What it does: lines the hollow drive of a robot's forearm, so that cables never touch the spinning shaft.

- Two cable looms, 4 mm thick each, pass side by side and twist ±165° with the forearm. They are tied to the forearm on the axis at z = 22, and to the fixed housing at z = -105, 4 mm off the axis.
- Datum: the drive's output face, z = 0, with the motor toward -z.
- The output turns with the forearm. Its face has a recess 22 mm across and 1.5 mm deep, which the forearm's flat end covers, except for a 16 mm cable hole.
- The motor shaft has a 12 mm bore and spins at up to 4,300 rpm.
- A fixed steel plate from z = -82.5 to -85.5 guides the far end in an 11.3 mm hole.
- No load but the cables' rub. 400 a year.

Between two 4 mm looms and a 12 mm spinning bore there are 2 mm on each side for clearance, wall and play. I split them as a 9 mm bore, a 1 mm wall and a 0.5 mm gap to the shaft.

Acetal suits it: it slides dry on the steel guide and is kind to the looms. The rod is drilled first, while it is still stout, and then turned on a mandrel through the bore, against the tailstock, which holds so slender a piece straight and its 1 mm wall even.

- **Flange:** 21.8 x 1.5 mm. It fills the recess and is trapped there by the forearm's end, so the tube turns with the cables and needs no screws.
- **Length:** 86.5 mm, which passes the guide plate by 1 mm.
- **Ends:** the bore is chamfered at the flange, where the looms leave straight and turn with the tube, and the outside at the far end, which has to enter the guide.
- **Rounded mouth:** at the far end the looms come in at a slant from their fixed tie, 4 mm in 18.5 or some 12°, and the tube turns ±165° round them. A 45° chamfer would leave a corner in the bore for them to chafe on, so the bore's edge is rounded to 0.4 mm there, which beside the 0.3 mm chamfer outside leaves 0.3 mm of the wall flat.

The part in OpenSCAD (millimetres):

```openscad
// J4 cable tube.

$fn = 96;

LEAD = 0.5;
FLOAT = 0.5;
BEARING_17 = [17, 26, 5];
wall_z = -55;
tube = [11, 9, 22];  // od, bore, flange
BRAKE_T = 14;
ENCODER_T = 6;
CAN_LIP = 2;
TUBE_RECESS = 1.5;
GUIDE_T = 3;
MOUTH_R = 0.4;  // rounds the bore's far edge, where the looms come in at a slant

can_end = wall_z - BEARING_17[2] - FLOAT - CAN_LIP;
module_end = can_end - BRAKE_T - ENCODER_T;
tube_end = module_end - GUIDE_T - 1;

module tube_profile() {
    od_r = tube[0] / 2;
    bore_r = tube[1] / 2;
    flange_r = (tube[2] - 0.2) / 2;
    edge = 0.3;

    polygon(concat(
        [
            [bore_r, -LEAD],
            [bore_r + LEAD, 0],
            [flange_r, 0],
            [flange_r, -TUBE_RECESS],
            [od_r, -TUBE_RECESS],
            [od_r, tube_end + edge],
            [od_r - edge, tube_end]
        ],
        [for (i = [0 : 12]) let (a = 270 - i * 7.5)
            [bore_r + MOUTH_R + MOUTH_R * cos(a), tube_end + MOUTH_R + MOUTH_R * sin(a)]]
    ));
}

rotate_extrude() tube_profile();
```
